- Keeps chips and coolant off a guide rail along the outer edge of a robot track. It is not a step.
- Datum: top outer edge of the steel seat that carries the rail, at the middle of a 4 m section.
- The rail is 45 mm wide, its centre 72 mm in from the edge.
- M6 threads in the seat's edge, 9 mm down, 20 mm either side of 0, ±940 and ±1,880.
- The carriage passes underneath: its plate comes within 5 mm of the edge, and its oil fittings reach 114 mm above the datum.
- Other parts of the carriage pass above, from 133 mm up.
- The carriage's posts pass 125 mm in from the edge.
- Covers of neighbouring sections meet end to end.
- 240 a year.

The cover has to reach over a moving carriage through a gap 19 mm high, and can be held only at its foot. One fold does that: a 150 mm wall outside the seat, and a 105 mm roof turned inward. It is 3 mm S235, laser-cut, broken at its edges and folded.

The roof's underside is 127 mm above the seat and its top 130. That leaves 13 mm over the oil fittings and 3 mm under what passes above. The 3 mm are tight, and each degree that the fold stands open lifts the roof's inner edge by 1.8 mm. So the height has to be checked at that edge, with the cover screwed on.

The roof ends 102 mm in from the seat's edge, 7.5 mm past the rail and 23 mm short of the posts. A 90 mm roof would end 87 mm in, and chips and coolant would reach the rail's innermost 7.5 mm.

Ten 6.6 mm holes take the screws at the foot. The roof has no holes, as coolant would drip through them onto the rail. At 3,998 mm long the cover leaves a 2 mm joint to the next one. That joint crosses the rail, and left open it would let coolant drip through. So the fitter sticks tape behind it and fills it with polyurethane sealant, flush with the roof, as only 3 mm are free above. Whoever takes a cover off has to cut the sealant and fill the joint again.

The part in build123d (millimetres):

```python
"""Rail cover. The origin lies 130 mm straight above the brief's datum, level with the roof's top; x runs along the rail, y outward and z up.
COVER_TOP and COVER_BOLT_Z are heights above the floor."""

import math
from collections import namedtuple
from functools import cache
from itertools import product as grid
from build123d import *

Y = Vector(0, 1, 0)
ORIGIN = Vector(0, 0, 0)
CUT = Mode.SUBTRACT
PITCH = {3: 0.5, 4: 0.7, 5: 0.8, 6: 1, 8: 1.25, 10: 1.5, 12: 1.75, 16: 2, 20: 2.5}  # ISO 261, coarse
CORE = {3: 2.5, 4: 3.3, 5: 4.2, 6: 5, 8: 6.8, 10: 8.5, 12: 10.2, 16: 14, 20: 17.5}
CLEAR = {3: 3.4, 4: 4.5, 5: 5.5, 6: 6.6, 8: 9, 10: 11, 12: 13.5, 16: 17.5, 20: 22}  # ISO 273, medium
Drilled = namedtuple("Drilled", "kind at along d depth through")


def both(size, about=0):
    return about - size, about + size


def row(count, pitch):
    return [(k - (count - 1) / 2) * pitch for k in range(count)]


def plain(points, along, d, depth, through=True, kind="drill"):
    return [Drilled(kind, Vector(p), along, d, depth, through) for p in points]


def clear(points, along, m, depth):
    return plain(points, along, CLEAR[m], depth)


def stepped(start, *steps):
    """An outline of (diameter, place) from steps (diameter, where it ends)."""
    ends = [start, *(end for _, end in steps)]
    return [p for (d, end), begin in zip(steps, ends) for p in ((d, begin), (d, end))]


EDGE_BREAK = 0.25  # of cut edges that a hand meets
SECTION_L = 4000
FEET, FOOT_PITCH = 5, 940
FOOT_XS = row(FEET, FOOT_PITCH)
COVER_T, COVER_W, COVER_TOP, COVER_H = 3, 105, 415, 150  # COVER_W: the roof ends 7.5 past the rail
COVER_FOLD = [(COVER_T, -COVER_H), (COVER_T, 0), (COVER_T - COVER_W, 0)]
COVER_XS, COVER_BOLT_Z = [x for foot in FOOT_XS for x in both(20, foot)], 276
COVER_HOLES = clear(grid(COVER_XS, [COVER_T], [COVER_BOLT_Z - COVER_TOP]), -Y, 6, COVER_T)


def polygon(points, radius=0):
    area = sum(a[0] * b[1] - b[0] * a[1] for a, b in zip(points, [*points[1:], points[0]]))
    with BuildSketch() as sketch:
        Polygon(*(points if area > 0 else points[::-1]), align=None)
        if radius:
            fillet(sketch.vertices(), radius)
    return sketch.sketch


def prism(sketch, start, end, plane=Plane.XY, mode=Mode.ADD):
    extrude(plane.offset(start) * sketch, end - start, dir=plane.z_dir, mode=mode)


def turned(outer, bore=(), plane=Plane.XY, mode=Mode.ADD):
    """A revolve about the plane's normal, from outlines of (diameter, place)."""
    inner = list(bore) or [(0, outer[0][1])]
    if inner[-1][1] < outer[-1][1]:
        inner += [(0, inner[-1][1]), (0, outer[-1][1])]
    points = list(dict.fromkeys((d / 2, z) for d, z in [*outer, *inner[::-1]]))
    revolve(plane.location * (Plane.XZ * polygon(points)), Axis(plane.origin, plane.z_dir), mode=mode)


def drill_depth(hole):
    """How deep the drill's full diameter goes in a blind hole."""
    return hole.depth + {"tap": 3 * PITCH.get(hole.d, 0), "ream": 1.5}.get(hole.kind, 0)


def drill_size(hole):
    return {"tap": CORE.get(hole.d), **dict.fromkeys(("ream", "jig"), round(hole.d) - 0.25)}.get(hole.kind, hole.d)


@cache
def hole_room(kind, d, depth, through):
    hole = Drilled(kind, None, None, d, depth, through)
    outline = stepped(0, (d, depth))
    if not through and kind != "flat":
        size, deep = drill_size(hole), drill_depth(hole)
        outline += [(size, depth), (size, deep), (0, deep + size / 2 * math.tan(math.radians(31 if kind == "jig" else 20)))]
    with BuildPart() as room:
        turned(outline)
    return room.part.solid()


def drill(holes):
    add([hole_room(h.kind, h.d, h.depth, h.through).moved(Plane(h.at, z_dir=h.along).location) for h in holes], mode=CUT)


def folded(points, t):
    """The section of a sheet whose outside runs through the points, turning left by right angles, with an inner radius of t."""
    ways = [(Vector(b) - Vector(a)).normalized() for a, b in zip(points, points[1:])]
    lefts = [Vector(-w.Y, w.X) * t for w in ways]
    inside = [tuple(Vector(p) + a + b)[:2] for p, a, b in zip(points, [ORIGIN, *lefts], [*lefts, ORIGIN])]
    with BuildSketch() as sketch:
        add(polygon([*points, *inside[::-1]]))
        for corners, radius in ((inside, t), (points, 2 * t)):
            fillet([v for v in sketch.vertices() if any(math.dist((v.X, v.Y), c) < 0.01 for c in corners[1:-1])], radius)
    return sketch.sketch


def break_rim(sheet, points, plane=Plane.YZ):
    """Breaks the cut edges of a sheet that is folded through the points of the plane: round both ends, and along both free sides."""
    ends, middle = sheet.faces().filter_by(plane), plane.offset(plane.to_local_coords(sheet.part.center()).Z)
    sides = [min(sheet.faces(), key=lambda face: (face.center() - middle.from_local_coords(point)).length) for point in (points[0], points[-1])]
    chamfer(list(dict.fromkeys(edge for face in [*ends, *sides] for edge in face.edges())), EDGE_BREAK)


with BuildPart() as cover:
    prism(folded(COVER_FOLD, COVER_T), *both(SECTION_L / 2 - 1), Plane.YZ)  # the joint of 2 to the next cover is filled with sealant
    break_rim(cover, COVER_FOLD)
    drill(COVER_HOLES)

result = cover.part
```
